Where two leaning panels of a pedestal meet, a three-sided opening is left at the corner, and this part closes it. The opening's top point is 480 mm above the floor. From there the edge of the side panel and the edge of the end panel run down to 136 mm above the floor, each moving 146 mm outward, in directions at right angles to each other. Both panels are 2 mm steel sheet. From 406 to 328 mm above the floor the side panel's edge is cut away for a tube of the frame. The tube ends in a block 74 mm square, over which the panel slides on and off; the block's outer side lies in the same upright plane as the panel's edge. The end panel must come off alone, so the part may be fixed only to the side panel and leaves with it. It carries nothing but a knock from a shoe. 240 a year, seen from close by.

The two lower corners lie 146 × √2 = 207 mm apart, and the slanting height is 359 mm, so a flat triangle fills the gap with no bend. I cut it by laser from 2 mm DC01, the same sheet as the panel, so both sides of the seam take the same heat.

The top is cut off 8 mm below the point, where the piece is still about 5 mm wide. A needle tip would burn away in welding and be sharp to handle. One long edge is stitched to the side panel by TIG from inside, which keeps the bead out of sight; the other stays free beside the end panel. The cut-out for the tube parts the seam into 72 mm above it and 209 mm below.

A straight welded edge has no clearance from the tube's end block, and jams or scrapes on it as the side panel goes on. So that edge has a relief 3 mm deep, from 80 to 165 mm along it from the opening's top point, which leaves 2 mm beside the block. Turned over, the same flat piece still serves both ends of a panel. Free edge and seam are brushed by hand, then panel and facets are powder coated together.

The part in FreeCAD (millimetres):

```python
"""Corner facet, drawn flat: the origin is the opening's top point, the piece runs down from it toward -y, and its inner face is z = 0. For the panel's other end it is turned over."""

import math
import FreeCAD as App
import Part
from FreeCAD import Vector


def mirrored(half):
    """An outline that is symmetric about its second axis, from its right half."""
    return [*half, *((-u, v) for u, v in reversed(half) if u)]


def slab(points, thick):
    """A flat piece on z = 0."""
    corners = [Vector(x, y, 0) for x, y in points]
    return Part.Face(Part.makePolygon([*corners, corners[0]])).extrude(Vector(0, 0, thick))


LEAN = 23
FLARE = 68
PANEL_L = 548
PANEL_T = 2
RELIEF, RELIEF_DEEP = (80, 165), 3  # in the welded edge, beside the tube's end block: from and to, down the edge from the top point
SIN_LEAN, COS_LEAN = math.sin(math.radians(LEAN)), math.cos(math.radians(LEAN))
KINK = FLARE / SIN_LEAN  # down the panel to where the corner facets begin
FACET_OUT = (PANEL_L - KINK) * SIN_LEAN / math.sqrt(2)  # half its base, and how far that stands out from its apex
FACET_DROP = (PANEL_L - KINK) * COS_LEAN

high = math.hypot(FACET_DROP, FACET_OUT)


def on_edge(along, deep=0):
    """A point on the welded edge, so far along it from the top point, or deep inside it."""
    length = PANEL_L - KINK
    return (along * FACET_OUT - deep * high) / length, -(along * high + deep * FACET_OUT) / length


relief = [on_edge(RELIEF[1]), on_edge(RELIEF[1], RELIEF_DEEP), on_edge(RELIEF[0], RELIEF_DEEP), on_edge(RELIEF[0])]
foot, *others = mirrored([(FACET_OUT, -high), (8 * FACET_OUT / high, -8)])

result = slab([foot, *relief, *others], PANEL_T)
Part.show(result)
```
